A beach robot raises its sifter on parallel arms. This piece is the lower arm; a pair stands side by side, 300 a year in all. Each joins two cross tubes of 48.3 mm outside diameter rigidly. The tubes do the turning.

Datum is the front tube's axis. The rear tube's axis is 325 mm away, and the line between them swings from 29 degrees below horizontal to 48 above. A fixed square tube, 50 × 50 mm with 6 mm corners, crosses underneath; its centre is 40 mm behind the datum and 99 mm below. Each arm carries up to 6 kN along its length, push or pull. It works just above wet, salty sand.

The load runs straight between two tubes, so a flat plate on edge does the job. I cut it by laser from 10 mm S355, with 48.6 mm holes that locate the tubes for welding.

Each eye has a radius of 34 mm, which leaves 9.7 mm of plate round the tube. At 6 kN the section through the hole, 19.4 × 10 mm, sees 31 MPa. In push, a 44 × 10 mm strip of 325 mm buckles at about 72 kN, so that is no concern.

The fixed tube settles the shape between the eyes. At the bottom of the swing its corner comes within 35.4 mm of the arm's centreline. A straight bar as wide as the eyes would pass with 1.4 mm, too little for a weldment. Waisted to 44 mm, it has 13 mm. The waist runs into the eyes with 30 mm radii.

The part in FreeCAD (millimetres):

```python
"""Lift link. It is waisted to clear the fixed square tube.

y runs rearward and z up. The front tube's axis lies at y = 735, z = 280, and the arm is drawn 11 degrees below horizontal.
"""

import math
import FreeCAD as App
import Part
from FreeCAD import Vector

TUBE_D = 48.3
LUG_T = 10
LIFT_PIVOT = (735, 495)
LIFT_SPACING = 215
LIFT_L = 325
LIFT_POSE = -11
LINK_PIVOT, LINK_WAIST = (LIFT_PIVOT[0], LIFT_PIVOT[1] - LIFT_SPACING), 44
LIFT_EYE_R = 34
NECK_R = 30

# The link is drawn along y with its pivot at the origin, then swung into its pose.
angle = math.asin((LINK_WAIST / 2 + NECK_R) / (LIFT_EYE_R + NECK_R))
neck_y = (LIFT_EYE_R + NECK_R) * math.cos(angle)
neck_z = LINK_WAIST / 2 + NECK_R
middle = angle / 2 + math.radians(225)


def neck(end, side):
    """Three points of the fillet between an eye and the waist, from the eye to the waist."""
    points = [
        (LIFT_EYE_R * math.cos(angle), LIFT_EYE_R * math.sin(angle)),
        (neck_y + NECK_R * math.cos(middle), neck_z + NECK_R * math.sin(middle)),
        (neck_y, LINK_WAIST / 2),
    ]
    return [Vector(-LUG_T / 2, LIFT_L / 2 + end * (LIFT_L / 2 - y), side * z) for y, z in points]


a, b, c, d = neck(-1, 1), neck(1, 1), neck(1, -1), neck(-1, -1)
outline = [
    Part.Arc(a[0], a[1], a[2]),
    Part.LineSegment(a[2], b[2]),
    Part.Arc(b[2], b[1], b[0]),
    Part.Arc(b[0], Vector(-LUG_T / 2, LIFT_L + LIFT_EYE_R, 0), c[0]),
    Part.Arc(c[0], c[1], c[2]),
    Part.LineSegment(c[2], d[2]),
    Part.Arc(d[2], d[1], d[0]),
    Part.Arc(d[0], Vector(-LUG_T / 2, -LIFT_EYE_R, 0), a[0]),
]
link = Part.Face(Part.Wire([curve.toShape() for curve in outline])).extrude(Vector(LUG_T, 0, 0))

for y in (0, LIFT_L):
    link = link.cut(Part.makeCylinder((TUBE_D + 0.3) / 2, LUG_T + 2, Vector(-LUG_T / 2 - 1, y, 0), Vector(1, 0, 0)))

pose = App.Placement(Vector(0, *LINK_PIVOT), App.Rotation(Vector(1, 0, 0), LIFT_POSE))
result = link.transformed(pose.toMatrix())
Part.show(result)
```
